Behind a 40 mm speaker that fires through the back wall of a desk companion, a closed air space is needed, so that its rear sound stays out of the case. Take the rear of the speaker's flange, on its axis, as datum: the flange is 40 mm square with 3.2 mm holes 33 mm apart, two of them used by pegs of the case, and its body reaches 18 mm deep; the case offers bosses for 2 mm screws at ±30.5, ±17 mm, their tops level with the datum, and a sealing wall 50.4 mm square, against 3 mm foam squeezed to 2 mm; the speaker's front seals against the case on a foam ring of its own, squeezed alike; two 0.8 mm wires leave to one side, and four 4 mm cable sleeves need holding across the far end. There is room for 29 mm above and below the axis and 50 mm in depth. A fall on the face pulls the 44 g speaker away from the wall with 280 N; 10,000 a year.

An airtight box without welding wants to be one piece, so the cup is injection moulded in ABS and closed by the foam on its flange.

- **Volume:** 46 x 46 x 28 mm inside, about 55 cm³ after bosses and ribs, before the speaker is taken off. Walls are 1.6 mm.
- **Speaker:** two bosses take 2.9 mm screws through opposite corners, and two ribs press the flange between them. The bosses are cored from outside against sink, but stay blind, so no air leaks.
- **Wires:** they leave in a notch 1.8 x 0.8 mm under the foam, closed with sealant.
- **Sleeves:** four forks on the floor grip them behind 0.25 mm lips. These strip out of the mould only when the fingers are free to spread, so the steel between the fingers must follow the cup for the first 7 mm of opening and be drawn out last.
- **Fall:** with the cup's own mass each screw holds about 100 N in 6 mm of thread. The weak place is the 2 mm flange beside the screws. It has 0.8 mm radii at the wall and needs a drop test.

The part in build123d (millimetres):

```python
"""Chamber cup. Its flange lies on z = 0, its floor toward +z."""

import math
from build123d import *

def tan(degrees):
    return math.tan(math.radians(degrees))


DRAFT, RIB_DRAFT = 1, 0.5
RIB = 1.0
SCREW_D = 2
PILOT = 1.65
CLEAR = 2.3
LARGE_SCREW_D = 2.9
LARGE_PILOT = 2.35
LARGE_BOSS = 5.8
SPEAKER_PITCH = 33
CUP_W, CUP_R, CUP_DEEP, CUP_WALL, CUP_FLANGE, CUP_FLANGE_T = 46, 6, 28, 1.6, 4.5, 2
CUP_ROOT, CUP_RIB_ROOT, FORK_ROOT = CUP_WALL / 2, 0.6, 0.4  # radii at the roots of flange and bosses, of the ribs, and of the forks
CUP_SCREWS = [(i * 30.5, j * 17) for j in (1, -1) for i in (1, -1)]
SPEAKER_SCREWS = [(i * SPEAKER_PITCH / 2, -i * SPEAKER_PITCH / 2) for i in (1, -1)]  # pegs of the shell enter the other two holes
CUP_PILOT_DEEP, CUP_CORE_D, CUP_CORE_DEEP = 12, 3, 16
LEAD_D, LEAD_NOTCH_W = 0.8, 1.8  # the speaker's lead leaves under the gasket, in a notch with a dab of sealant
SLEEVE_D, FORK_T, FORK_L, FORK_H, FORK_LIP = 4, 1.4, 6, 6.5, 0.25
POWER_FORK, CELL_FORK, SPEAKER_FORK, KEY_FORK = (-8, -14, 90), (-13, 4, 0), (13, -8, 180), (10, 15, 0)  # from the speaker's axis: x, y, heading
ON = (Align.CENTER, Align.CENTER, Align.MIN)
UNDER = (Align.CENTER, Align.CENTER, Align.MAX)


def post(d, length, slope=RIB_DRAFT):
    """A boss or pin, d across at its tip on z = 0, that widens down to its root."""
    with BuildPart() as cone:
        Cone(d / 2 + length * tan(slope), d / 2, length, align=UNDER)
    return cone.part


def pilot(deep, d=PILOT, screw=SCREW_D):
    """The drafted hole of a boss, down from z = 0, with its lead-in."""
    with BuildPart() as hole:
        Cone(d / 2 - deep * tan(RIB_DRAFT), d / 2, deep, align=UNDER)
        Cone(d / 2 - 0.1, screw / 2 + 0.1, 0.2 * screw, align=UNDER)
    return hole.part


def fork():
    """Two fingers on z = 0, between which a sleeve that runs along x is pushed past their lips."""
    gap, lip = SLEEVE_D / 2, SLEEVE_D / 2 - FORK_LIP
    with BuildPart() as fingers:
        with BuildSketch(Plane.XY.offset(FORK_H)):
            Rectangle(FORK_L, 2 * (gap + FORK_T))
        extrude(amount=-FORK_H, taper=-DRAFT)
        half = [(gap, 0), (gap + 0.05, SLEEVE_D), (lip + 0.05, SLEEVE_D + 0.4), (gap + 0.4, FORK_H)]
        with BuildSketch(Plane.YZ):
            Polygon(*half, *[(-y, z) for y, z in reversed(half)], align=None)
        extrude(amount=FORK_L, both=True, mode=Mode.SUBTRACT)
    return fingers.part


with BuildPart() as room:
    with BuildSketch():
        RectangleRounded(CUP_W, CUP_W, CUP_R)
    extrude(amount=CUP_DEEP, taper=DRAFT)
    fillet(room.faces().sort_by(Axis.Z)[-1].edges(), 1.5)
    with BuildSketch():  # two ribs and the two bosses press the speaker's flange on its gasket
        with Locations((CUP_W / 2, CUP_W / 4), (-CUP_W / 2, -CUP_W / 4)):
            Rectangle(CUP_W - 2 * 17, RIB)
    extrude(amount=CUP_DEEP + 1, taper=-RIB_DRAFT, mode=Mode.SUBTRACT)
    fillet(room.edges(Select.NEW).group_by(Axis.Z)[-1], CUP_RIB_ROOT)
    with Locations(*SPEAKER_SCREWS):
        add(post(LARGE_BOSS, CUP_DEEP + 1), rotation=(180, 0, 0), mode=Mode.SUBTRACT)
    fillet(room.edges(Select.NEW).group_by(Axis.Z)[-1], CUP_ROOT)
with BuildPart() as cup:
    with BuildSketch():
        RectangleRounded(CUP_W + 2 * CUP_WALL, CUP_W + 2 * CUP_WALL, CUP_R + CUP_WALL)
    extrude(amount=CUP_DEEP + CUP_WALL, taper=DRAFT)
    fillet(cup.faces().sort_by(Axis.Z)[-1].edges(), 1.5 + CUP_WALL)
    with BuildSketch():
        RectangleRounded(CUP_W + 2 * CUP_FLANGE, CUP_W + 2 * CUP_FLANGE, CUP_R + CUP_FLANGE)
        with GridLocations(0, 2 * CUP_SCREWS[0][1], 1, 2):
            SlotCenterToCenter(2 * CUP_SCREWS[0][0], 7)
        with Locations(*CUP_SCREWS):
            Circle(CLEAR / 2, mode=Mode.SUBTRACT)
    extrude(amount=CUP_FLANGE_T)
    fillet(cup.edges(Select.NEW).group_by(Axis.Z)[-1], CUP_ROOT)
    add(room.part, mode=Mode.SUBTRACT)
    with Locations(*SPEAKER_SCREWS):
        add(pilot(CUP_PILOT_DEEP, LARGE_PILOT, LARGE_SCREW_D), rotation=(180, 0, 0), mode=Mode.SUBTRACT)
        with Locations((0, 0, CUP_DEEP + CUP_WALL - CUP_CORE_DEEP)):  # the bosses are cored from outside, and stay blind
            add(post(CUP_CORE_D, CUP_CORE_DEEP + 1), rotation=(180, 0, 0), mode=Mode.SUBTRACT)
    with Locations((CUP_W / 2, 0)):
        Box(3 * CUP_FLANGE, LEAD_NOTCH_W, LEAD_D, align=ON, mode=Mode.SUBTRACT)
    with Locations(*[Location((x, y, CUP_DEEP + CUP_WALL), turn) for x, y, turn in (POWER_FORK, CELL_FORK, SPEAKER_FORK, KEY_FORK)]):
        add(fork())
    floor = cup.faces().filter_by(Plane.XY).group_by(Axis.Z)[-2][0]
    fillet(floor.inner_wires().edges().filter_by(GeomType.LINE), FORK_ROOT)

result = cup.part
```
